On each side of a pool robot an endless toothed track drives two rollers and runs on the pool floor. Seen from the side, with y from the middle and z from the floor, it passes round 23-tooth roller pulleys at y = ±140, z = 41, and a 20-tooth drive pulley at y = 0, z = 96. Plain idlers, 39 mm in diameter, bear on its back at y = ±60, z = 96.7. All pulleys have ISO 17396 T10 grooves. No axis can be adjusted, but the idlers are pushed on last and have lead-in cones. A fixed shoe of 36.8 mm radius covers the top of the drive pulley. Flanges leave 18.7 mm across. The outside must run level with brushes of 41 mm radius. The pull is 94 N at rated torque and 141 N at peak, in sandy, chlorinated water. Yearly need: 20,000.

Nothing can be adjusted, so the track has to supply its own tension. Moulded with 84 teeth, its pitch line is 840 mm long. With the idlers in place the path is 846 mm, a stretch of 0.7 %. The band is 18 × 3.5 mm, or 63 mm². In TPU of 50 Shore D, at about 100 MPa, that gives 100 × 63 × 0.0072 = 45 N.

Cords would make the loop too stiff to stretch over fixed idlers, so I leave them out. The price is that at 141 N the pulling run stretches by 2.2 % and the other goes slack; the shoe then keeps the teeth in the drive pulley.

The 23-tooth pulley has a pitch radius of 36.6 mm. Lugs on the back stand 1.6 mm above the band and bring the outside to 41 mm. They lie opposite the gaps between the teeth.

The loop is injection moulded endless, so it has no joint. The mould parts at mid-width.

CAD program (build123d, mm):

```python
"""Track. X is the brief's y and Y its z; Z runs outward from the robot's middle, across the track's width."""

import functools
import math
from build123d import *

AXLE_Y = 140
AXLE_Z = 41
DRIVE_Z = 96
IDLER_Y, IDLER_Z = 60, 96.7
PITCH = 10
ROLLER_TEETH, DRIVE_TEETH = 23, 20
TRACK_X = (190, 208)
TRACK_ROOT, TRACK_BACK, TOOTH_H = 0.9, 2.6, 2.5  # root and back from the pitch line, and the tooth's height from its root
TOOTH_W = (5.3, 3.5)
LUG_W = (8, 7)
ROLLER_PITCH_R = ROLLER_TEETH * PITCH / math.tau
DRIVE_PITCH_R = DRIVE_TEETH * PITCH / math.tau
LUG_TOP = AXLE_Z - ROLLER_PITCH_R
IDLER_R = 19.5
TRACK_SET = 2.6  # the idlers press the track in by this much, which stretches it by 0.7 %, to 45 N
CUT = Mode.SUBTRACT


def level(z):
    return Plane.XY.offset(z)


TRACK_WHEELS = ((AXLE_Y, AXLE_Z, ROLLER_PITCH_R), (IDLER_Y, IDLER_Z, TRACK_SET - IDLER_R - LUG_TOP), (0, DRIVE_Z, DRIVE_PITCH_R), (-IDLER_Y, IDLER_Z, TRACK_SET - IDLER_R - LUG_TOP), (-AXLE_Y, AXLE_Z, ROLLER_PITCH_R))


@functools.cache
def track_bends():
    """For each wheel: its centre, radius, the heading on arrival, the turn on it, and the straight that follows."""
    runs = []
    for (y0, z0, r0), (y1, z1, r1) in zip(TRACK_WHEELS, TRACK_WHEELS[1:] + TRACK_WHEELS[:1]):
        apart = math.hypot(y1 - y0, z1 - z0)
        runs.append((math.atan2(z1 - z0, y1 - y0) - math.asin((r1 - r0) / apart), math.sqrt(apart**2 - (r1 - r0) ** 2)))
    return [(y, z, r, runs[k - 1][0], math.copysign((math.copysign(1, r) * (runs[k][0] - runs[k - 1][0])) % math.tau, r), runs[k][1]) for k, (y, z, r) in enumerate(TRACK_WHEELS)]


TRACK_LENGTH = sum(r * turn + straight for _, _, r, _, turn, straight in track_bends())
TRACK_TEETH = round(TRACK_LENGTH / PITCH)


def on_track(s, out=0):
    """The place s along the pitch line and out from it, and the heading there."""
    for y, z, r, heading, turn, straight in track_bends():
        if s <= r * turn + straight + 1e-6:
            heading += min(s, r * turn) / r
            on = max(s - r * turn, 0)
            return y + (r + out) * math.sin(heading) + on * math.cos(heading), z - (r + out) * math.cos(heading) + on * math.sin(heading), math.degrees(heading)
        s -= r * turn + straight


def track_outline(out):
    """The area inside a line that runs out from the pitch line."""
    s = 0
    with BuildSketch() as area:
        with BuildLine():
            for _, _, r, _, turn, straight in track_bends():
                ThreePointArc(*[on_track(s + r * turn * f, out)[:2] for f in (0, 0.5, 1)])
                Line(on_track(s + r * turn, out)[:2], on_track(s + r * turn + straight, out)[:2])
                s += r * turn + straight
        make_face()
    return area.sketch


step = TRACK_LENGTH / TRACK_TEETH
places = [Location(on_track(k * step)[:2], on_track(k * step)[2]) for k in range(TRACK_TEETH)]
lug = math.sqrt((ROLLER_PITCH_R + LUG_TOP) ** 2 - (LUG_W[1] / 2) ** 2) - ROLLER_PITCH_R
with BuildPart() as track:
    with BuildSketch(level(TRACK_X[0])):
        add(track_outline(TRACK_BACK))
        add(track_outline(-TRACK_ROOT), mode=CUT)
        with Locations(*places):
            Polygon((-TOOTH_W[0] / 2, TRACK_ROOT - 0.4), (TOOTH_W[0] / 2, TRACK_ROOT - 0.4), (TOOTH_W[1] / 2, TRACK_ROOT + TOOTH_H), (-TOOTH_W[1] / 2, TRACK_ROOT + TOOTH_H), align=None)
        with Locations(*[Location(on_track((k + 0.5) * step)[:2], on_track((k + 0.5) * step)[2]) for k in range(TRACK_TEETH)]):
            Polygon((-LUG_W[1] / 2, -lug), (LUG_W[1] / 2, -lug), (LUG_W[0] / 2, 0.4 - TRACK_BACK), (-LUG_W[0] / 2, 0.4 - TRACK_BACK), align=None)
    extrude(amount=TRACK_X[1] - TRACK_X[0])

result = track.part
```
